Leads spray mix from a tank's sump to the pump's hose. Datum: the centre of its outlet, on the outer face of the tank's rear wall; x forward into the tank, y left, z up.

- Outlet: a weld-on tail for 25 mm hose, bore 21 mm.
- The tank's floor lies at z = -116.
- A baffle at x = 371 has a half-round opening at the floor, 65 mm radius, centred on y = 5.
- Sump: 96 mm square inside, centred on x = 721, y = -115, bottom at z = -188. A level switch, 15 mm thick, crosses it at y = -139, z = -168.
- Flow: 35 l/min. The tank should empty almost fully, also on slopes.
- The liquid is corrosive and surges on bumps.
- 300 a year, one a tank.

One bent tube does it without joints inside the tank, where a leak would let the pump draw air unseen. It is 25 × 2 mm stainless 304, so its 21 mm bore runs on into the hose tail without a step. At 35 l/min the flow is 1.7 m/s.

From the wall it runs 53 mm straight, slopes down to the floor, and then lies on it as far as the sump. There it can be welded down, so surging liquid does not shake it. The floor run slants sideways by 115 mm and passes the baffle's opening with about 12 mm to spare.

Over the sump it turns straight down, 20 mm ahead of the centre, so that the bend begins inside the opening. It passes the level switch by 4 mm. The mouth ends 8 mm above the bottom. The ring-shaped gap there is 528 mm², more than the bore's 346, so it does not throttle.

All three bends have 55 mm radius, for one bending tool.

The part in build123d (millimetres):

```python
"""Suction pipe."""

from build123d import *

DECK_Z = 392
SUCTION_HOSE = (33, 25)
TANK_X = (-221, 678)
TANK_FLOOR_T = 2
TANK_LOW = DECK_Z + TANK_FLOOR_T
SUCTION_AT = (195, 510)
SUMP_AT = (500, 80)
SUMP_LOW = 322
PIPE_WALL = 2
PIPE_R = 55
CUT = Mode.SUBTRACT


def route(points, r):
    with BuildLine() as path:
        FilletPolyline(*points, radius=r)
    return path.wire()


def suction_path():
    """Down to the floor, along it through the baffle, and into the sump."""
    x, y, floor = SUMP_AT[0] + 20 - TANK_X[0], SUMP_AT[1] - SUCTION_AT[0], TANK_LOW + SUCTION_HOSE[1] / 2 - SUCTION_AT[1]
    return [(0, 0, 0), (70, 0, 0), (220, 0, floor), (x, y, floor), (x, y, SUMP_LOW + 8 - SUCTION_AT[1])]


points = suction_path()
r = PIPE_R
d = SUCTION_HOSE[1]
bore = SUCTION_HOSE[1] - 2 * PIPE_WALL

with BuildPart() as tube:
    with BuildSketch(Plane(points[0], z_dir=Vector(points[1]) - Vector(points[0]))):
        Circle(d / 2)
        Circle(bore / 2, mode=CUT)
    sweep(path=route(points, r))

result = tube.part
```
